A caulking gun's trigger turns a squeeze into a push on the drive plate. All positions are from the pivot's centre.

- Pivot pin and drive pin: 5 mm, stepped to 4 mm at the far end. The drive pin is 3.5 mm behind and 14.5 above.
- The body, 12 mm wide at the pivot, and the plate's 9 mm tail lie inside the trigger. The plate widens to 19 mm from 21.5 above.
- Lower rail: underside 1.4 above, from 15.5 forward. Two 7 mm stud heads hang 1.6 below it, 20.5 and 31.5 forward.
- Turn: 41°, to a 7 mm wide stop inside the trigger, 15 forward and 25 below.
- Closed, it stays 10 mm from the palm support, whose front runs from 15 behind, 33 below to 24 behind, 99 below, and ends in a toe that reaches forward to 18 behind, 98 below.
- A 200 N squeeze at its end must give at least 1,150 N at the drive pin.
- Painted for outdoor use; 200,000 a year.

The drive pin's arm is 14.9 mm, so 1,150 N needs at least 86 mm of lever. I make it about 104 mm, which gives 1,400 N.

A channel suits the job: its cheeks straddle the body and carry both pins, and its closed front is smooth to the fingers. Blanked and pressed from 1.8 mm S355, it is 16.6 mm wide outside and 13 inside, 0.5 mm clear of the body on each side. The front is a half round of 8.3 mm radius. It curves forward toward the end, in bends of 80 and 40 mm radius.

At the top, the front wall passes between the two stud heads, and the rear head sits inside the channel.

The pin holes are pierced after forming, so that they line up. They are 5.3 mm in one cheek and 4.3 in the other, which leaves room for the powder coat.

The notch ahead of the pivot is kept shallow. I estimate 250 MPa there at 200 N, against 355 MPa yield; this is to be tested.

The model, in CadQuery:

```python
"""Trigger. x runs rearward and z up; the pivot's centre lies at PIVOT, not at the origin."""

import math

import cadquery as cq

SEAT = 25.5
RAIL_T = 1.6
WINDOW_REAR = 39
PIVOT = (38, -28.5)
TRIGGER_W, TRIGGER_T = 16.6, 1.8
PIN_D = 5
PIN_TAIL_D = 4
COATED_PLAY = 0.3
DRIVE_PIN = (WINDOW_REAR + PIN_D / 2, -14)
TRIGGER_TOP = -SEAT - RAIL_T - 0.7  # clear of the rail, so that the drive plate always seats square
SPINE_TOP, SPINE_LEAN = (11.7, -27.3), 18
SPINE = [(13, 80, 13), (36, 40, 25)]  # a straight, then radius and angle of a forward bend
TRIGGER_SIDE = [(-45, TRIGGER_TOP), (SPINE_TOP[0] + 3, TRIGGER_TOP, 5), (19, -28.8, 2), (21, -31.7, 3), (27.8, -31.7, 4.5), (31, -21, 20),
                (39, -7.6, 5), (46.5, -9.6, 5), (49.3, -28, 18), (38, -42.7, 20), (15.5, -52.5, 45), (-15, -103.5, 24),
                (-30, -108.5, 10), (-45, -98)]  # the notch ahead of the pivot is kept shallow, for strength


def outline(corners):
    """A sketch from corners (x, y) or (x, y, radius)."""
    points = [c[:2] for c in corners]
    sketch = cq.Sketch().polygon(points + points[:1])
    for x, y, r in (c for c in corners if len(c) > 2):
        sketch = sketch.vertices(cq.selectors.NearestToPointSelector((x, y, 0))).fillet(r).reset()
    return sketch


def spine():
    """The trigger's front line, run on past both its ends."""
    x, y = SPINE_TOP
    lean = math.radians(SPINE_LEAN)
    line = cq.Workplane("XZ").moveTo(x + 35 * math.sin(lean), y + 35 * math.cos(lean))
    for straight, radius, angle in SPINE:
        x -= straight * math.sin(lean)
        y -= straight * math.cos(lean)
        line = line.lineTo(x, y)
        bent = lean + math.radians(angle)
        x += radius * (math.cos(bent) - math.cos(lean))
        y += radius * (math.sin(lean) - math.sin(bent))
        line = line.tangentArcPoint((x, y), relative=False)
        lean = bent
    return line.lineTo(x - 12 * math.sin(lean), y - 12 * math.cos(lean)).wire().val()


def channel(inset, depth=45):
    """The solid behind the trigger's outer face, or behind a face so far inside it."""
    path, nose, half = spine(), TRIGGER_W / 2, TRIGGER_W / 2 - inset
    return (
        cq.Workplane(cq.Plane(path.startPoint(), (0, 1, 0), path.tangentAt(0)))
        .moveTo(half, nose)
        .lineTo(half, depth)
        .lineTo(-half, depth)
        .lineTo(-half, nose)
        .threePointArc((0, inset), (half, nose))
        .close()
        .sweep(path, transition="transformed")
    )


side_profile = cq.Workplane("XZ").placeSketch(outline(TRIGGER_SIDE)).extrude(TRIGGER_W, both=True)
trigger = channel(0).cut(channel(TRIGGER_T)).intersect(side_profile)
for d, side in ((PIN_D, 1), (PIN_TAIL_D, -1)):
    trigger = trigger.cut(
        cq.Workplane("XZ")
        .pushPoints([PIVOT, DRIVE_PIN])
        .circle((d + COATED_PLAY) / 2)
        .extrude(side * TRIGGER_W)
    )

result = trigger
```
